At both ends of a steel tube, a 38.1 mm chromed rod slides through a guide. Design the insert that holds the guide's bush and wiper.

Measured from the tube's end:
- Tube: 63.5 mm outside, 59.3 mm bore, with two opposite 5.5 mm holes at 11 mm for M5 screws.
- Bush: PTFE-lined, 42.15 mm outside before it is pressed into a 42.07 mm bore, 38.1 mm long.
- Wiper: metal-cased, 47.63 mm outside, 6 mm deep, pressed in from outside. Its rubber lip stands out 1 mm further.
- At the end of its stroke, a block on the rod comes within 18 mm of the tube's end.

The rod moves 200 mm at up to 50 mm/s. It presses sideways with up to 5.6 kN when the machine snags. Cement slurry runs down the rod, and the machine is hosed daily. The insert must come out for a new bush. We need 480 a year.

Everything here is round and concentric, so it is turned from 6061-T6 bar and anodised against damp. Anodising alone does not withstand cement slurry, whose alkali dissolves it: the lip's outer faces must also get an epoxy coat, with the wiper's seat masked, before the wiper goes in. Aluminium is strong enough: 5.6 kN on the 38.1 by 38.1 mm bush is 3.9 MPa.

A 59.0 mm plug goes 42 mm into the tube, and a 6 mm lip of 63 mm diameter stops on the tube's end. The lip also houses the wiper, so the wiper sits outside the bush and meets the slurry first. It leaves about 11 mm to the block on the rod.

The bush enters from the inner end and stops on a shoulder 3.9 mm thick, bored 39.5 mm so that the rod cannot touch it. Neither bush nor wiper can then push the other out.

Two M5 holes are tapped 11 mm below the lip. The wall there is 8.5 mm, enough thread for a screw that stops short of the bush. Undoing two screws frees the whole insert.

The part in FreeCAD (millimetres):

```python
"""Gland."""

import FreeCAD as App
import Part
from FreeCAD import Vector

COLUMN_WALL = 2.1
COLUMN_D = 63.5
GLAND_D, GLAND_L, GLAND_LIP, GLAND_SCREW_AT, WIPER_D = COLUMN_D - 2 * COLUMN_WALL - 0.3, 42, 6, 11, 47.63
ROD_BUSH_D = 42.07
ROD_BUSH_L = 38.1
GLAND_BORE = 39.5


def turned(*corners):
    """A turned piece about z, from the corners (radius, z) of half its section."""
    points = [Vector(r, 0, z) for r, z in corners]
    face = Part.Face(Part.makePolygon(points + points[:1]))
    return face.revolve(Vector(0, 0, 0), Vector(0, 0, 1), 360)


def make_gland():
    lip_d = COLUMN_D - 0.5
    rim = 0.5
    gland = turned(
        # bore, from the top down
        (WIPER_D / 2 + rim, GLAND_LIP),
        (WIPER_D / 2, GLAND_LIP - rim),
        (WIPER_D / 2, 0),
        (GLAND_BORE / 2, 0),
        (GLAND_BORE / 2, ROD_BUSH_L - GLAND_L),
        (ROD_BUSH_D / 2, ROD_BUSH_L - GLAND_L),
        (ROD_BUSH_D / 2, -GLAND_L + rim),
        (ROD_BUSH_D / 2 + rim, -GLAND_L),
        # outside, from the bottom up
        (GLAND_D / 2 - 1, -GLAND_L),
        (GLAND_D / 2, -GLAND_L + 1),
        (GLAND_D / 2, 0),
        (lip_d / 2, 0),
        (lip_d / 2, GLAND_LIP - 1.5),
        (lip_d / 2 - 1.5, GLAND_LIP),
    )
    screws = Part.makeCylinder(5 / 2, 2 * GLAND_D, Vector(-GLAND_D, 0, -GLAND_SCREW_AT), Vector(1, 0, 0))
    return gland.cut(screws)


result = make_gland()
Part.show(result)
```
